Design the gear that drives a toy car's front axle and also protects the gearbox. If a pupil holds a wheel in the slowest speed, the motor could put 0.2 N m on the axle, while the gearbox teeth are good for an estimated 0.14. So this gear must let go first, and do so again and again. It must still carry 0.035 N m in normal use.

The axle is plain 2 mm steel. From the right gearbox plate's inner face, measuring left: the driving pinion covers 4 to 17 mm, and the left plate stands at 30 mm. That pinion has 9 teeth, module 0.5, 20 degrees, shifted 0.25, on an axis 9.375 mm from the axle. Another gear, of tip radius 4.63 mm, passes 12.43 mm from the axle's centre. Volume is 5,000 a year.

The bore is the overload clutch, so I start there. Only 1.8 mm of it grips, at 1.95 mm on the 2 mm axle, inside a slim hub 4 mm across. In acetal the fit pressure is about 35 MPa, so it slips at 35 x 11.3 mm² x 0.2 x 1 mm = 0.08 N m. That lies between the 0.035 it must carry and the 0.14 the teeth bear. The moulded bore may measure anything from 1.90 to 1.97 mm. At 1.97 the pressure is 21 MPa and the gear slips at 0.047 N m. At 1.90 the hub yields, which caps the pressure near 65 x ln(4/2) = 45 MPa and the slip torque near 0.10 N m. Acetal relaxes, so the slip torque will fall with age and needs a test. Over the years the fit loses about half its pressure. A 1.95 mm bore then still holds 0.04 N m, but the widest holds only 0.024 and misses the 0.035. So the seat's core pin must be made 0.02 mm thinner: PRESS_BORE comes down to 1.93, and the bores measure 1.88 to 1.95 mm. These slip at 0.08 to 0.10 N m when new, as the yielding hub still sets the cap, and at 0.04 or more once relaxed. The test must include the widest bore.

The rest of the bore is 2.1 mm. It guides the gear without gripping and keeps the teeth running true. Two core pins form the bore and meet where the seat begins.

Twenty-eight teeth fit the centre distance and clear the passing gear by 0.3 mm. They are 3 mm wide. The hub brings the length to 5.7 mm and carries the grip beyond the teeth, where the wall is even.

The part in CadQuery (millimetres):

```python
"""Tight gear. The axle gear. Only the far end of its slim hub grips the axle; the rest of the bore guides it.

The toothed face lies on z = 0, 9.5 mm left of the right plate's inner face; +Z points toward that plate.
"""

from math import acos, cos, degrees, hypot, pi, radians, sin, tan
import cadquery as cq

PRESS_BORE = 1.95  # of the seat that grips the axle
RUN_BORE = 2.1
BORE_LEAD, BORE_FLARE = 0.3, 0.18  # depth and width of the lead-in at a bore's mouth
MODULE, PRESSURE_ANGLE = 0.5, 20
THINNING, ROOT_FILLET = 0.04, 0.15  # of each tooth
WHEEL_TEETH = 28
GEAR_L = 5.7
AXLE_GEAR_FACE, AXLE_HUB_D = 3, 4
SLIP_SEAT_L = 1.8  # all that the axle gear grips of the plain axle, so that it slips before the teeth give


def toothed_disc(teeth, width, turn=0, thinning=THINNING):
    """Involute teeth, radial below the base circle and rounded at the root; a tooth's middle lies at the angle turn."""
    pitch_r = MODULE * teeth / 2
    base_r = pitch_r * cos(radians(PRESSURE_ANGLE))
    tip_r, root_r = pitch_r + MODULE, pitch_r - 1.25 * MODULE
    thickness = pi * MODULE / 2 - thinning

    def half_angle(r):
        roll, at_pitch = acos(min(base_r / r, 1)), radians(PRESSURE_ANGLE)
        return degrees(thickness / (2 * pitch_r) + tan(at_pitch) - at_pitch - tan(roll) + roll)

    def polar(r, angle):
        return (r * cos(radians(angle)), r * sin(radians(angle)))

    def flank(r, side, middle):
        return polar(r, middle + side * half_angle(r))

    pitch_angle = 360 / teeth
    flank_r = (base_r + tip_r) / 2
    outline = cq.Workplane("XY").moveTo(*flank(root_r, -1, turn))
    for i in range(teeth):
        middle = turn + i * pitch_angle
        outline = (
            outline.lineTo(*flank(base_r, -1, middle))
            .threePointArc(flank(flank_r, -1, middle), flank(tip_r, -1, middle))
            .threePointArc(polar(tip_r, middle), flank(tip_r, 1, middle))
            .threePointArc(flank(flank_r, 1, middle), flank(base_r, 1, middle))
            .lineTo(*flank(root_r, 1, middle))
            .threePointArc(polar(root_r, middle + pitch_angle / 2), flank(root_r, -1, middle + pitch_angle))
        )
    return (
        outline.close()
        .extrude(width)
        .edges("|Z")
        .filter(lambda edge: hypot(edge.Center().x, edge.Center().y) < root_r + ROOT_FILLET / 2)
        .fillet(ROOT_FILLET)
    )


RELIEF_L = GEAR_L - BORE_LEAD - SLIP_SEAT_L

hub = cq.Workplane("XY").circle(AXLE_HUB_D / 2).extrude(GEAR_L)

bore = (
    cq.Workplane("XZ")
    .polyline([
        (0, 0),
        (RUN_BORE / 2 + BORE_FLARE, 0),
        (RUN_BORE / 2, BORE_LEAD),
        (RUN_BORE / 2, RELIEF_L - BORE_LEAD),
        (PRESS_BORE / 2, RELIEF_L),
        (PRESS_BORE / 2, GEAR_L - BORE_LEAD),
        (PRESS_BORE / 2 + BORE_FLARE, GEAR_L),
        (0, GEAR_L),
    ])
    .close()
    .revolve(360, (0, 0, 0), (0, 1, 0))
)

result = toothed_disc(WHEEL_TEETH, AXLE_GEAR_FACE, 180 / WHEEL_TEETH).union(hub).cut(bore)
```
